Drives the gear that turns a robot's head. Datum: the servo's axis and the face of its horn, pointing down.

- Servo horn: 24 mm disc with four M3 threads on a 19 mm circle; its centre screw, 4.9 mm across, stands 1.5 mm proud and can centre the part
- Gear: aluminium, 48 teeth, module 1.5, pressure angle 20°; its axis is 54 mm away and its teeth lie 0.5 to 15.5 mm below the horn
- Room below: 38 mm from horn to plate, screw heads included
- Torque: 1.5 N m in normal use, 4.9 N m if the servo stalls
- Motion: 90° each way at 120°/s
- Must be quiet beside visitors and run without grease
- 1,000 a year

The centre distance and the mating gear leave one tooth count: 2 × 54/1.5 - 48 = 24. What remains is material, width and fixing.

Acetal runs quietly and dry against aluminium, though the wear is to be tested. The blank is turned from rod and hobbed, so no gear mould is needed for 1,000 a year.

A stalled servo puts 4.9/0.018 = 272 N on the teeth. If one tooth takes it all, its root sees 272/(15 × 1.5 × 0.34) = 36 MPa, which acetal can bear for a moment. Normal running gives about 11 MPa.

The pinion is 16 mm wide, so it overlaps the gear by 0.5 mm on each side. A 5 mm bore centres it on the horn's screw. Four 3.4 mm holes run right through, so that long M3 screws clamp it to the horn; 4.9 mm of material remains between them and the tooth roots.

CAD program (CadQuery, mm):

```python
"""Neck pinion."""

import math
import cadquery as cq

CLEAR = {2.2: 2.5, 2.9: 3.2, 3: 3.4, 4: 4.5, 5: 5.5, 6: 6.6}  # clearance holes
LEAD_IN = 0.5
HORN_PCD = 19
HORN_PILOT = 5
MODULE = 1.5
PINION_TEETH = 24
PINION_W = 16
BACKLASH = 0.15
PRESSURE_ANGLE = 20


def circle(pcd, angles):
    return [(pcd / 2 * math.cos(math.radians(a)), pcd / 2 * math.sin(math.radians(a))) for a in angles]


HORN_SCREWS = circle(HORN_PCD, range(45, 360, 90))
PINION_TIP = MODULE * (PINION_TEETH + 2)


def tooth_gaps(teeth, first, width):
    """The gaps between involute teeth, as solids of that width; the first lies at that angle."""
    pitch, pressure = MODULE * teeth / 2, math.radians(PRESSURE_ANGLE)
    base, root, tip = pitch * math.cos(pressure), pitch - 1.25 * MODULE, pitch + 1.1 * MODULE

    def flank(r, side):
        roll = math.acos(base / r)
        half = (math.pi * MODULE / 2 + BACKLASH) / (2 * pitch) + math.tan(roll) - roll - math.tan(pressure) + pressure
        return r * math.cos(half), side * r * math.sin(half)

    start = max(base, root + 0.4 * MODULE)
    gap = (
        cq.Workplane("XY")
        .moveTo(*flank(start, 1))
        .threePointArc(flank(pitch, 1), flank(tip, 1))
        .lineTo(*flank(tip, -1))
        .threePointArc(flank(pitch, -1), flank(start, -1))
        .threePointArc((root, 0), flank(start, 1))
        .close()
        .extrude(width)
        .val()
    )
    return cq.Workplane("XY").polarArray(0, first, 360, teeth).eachpoint(lambda loc: gap.moved(loc))


pinion = (
    cq.Workplane("XY")
    .circle(PINION_TIP / 2)
    .circle(HORN_PILOT / 2)
    .extrude(PINION_W)
    .edges("%CIRCLE")
    .chamfer(LEAD_IN)
    .cut(tooth_gaps(PINION_TEETH, 180 / PINION_TEETH, PINION_W))
    .faces(">Z")
    .workplane(origin=(0, 0, 0))
    .pushPoints(HORN_SCREWS)
    .hole(CLEAR[3])
)

result = pinion
```
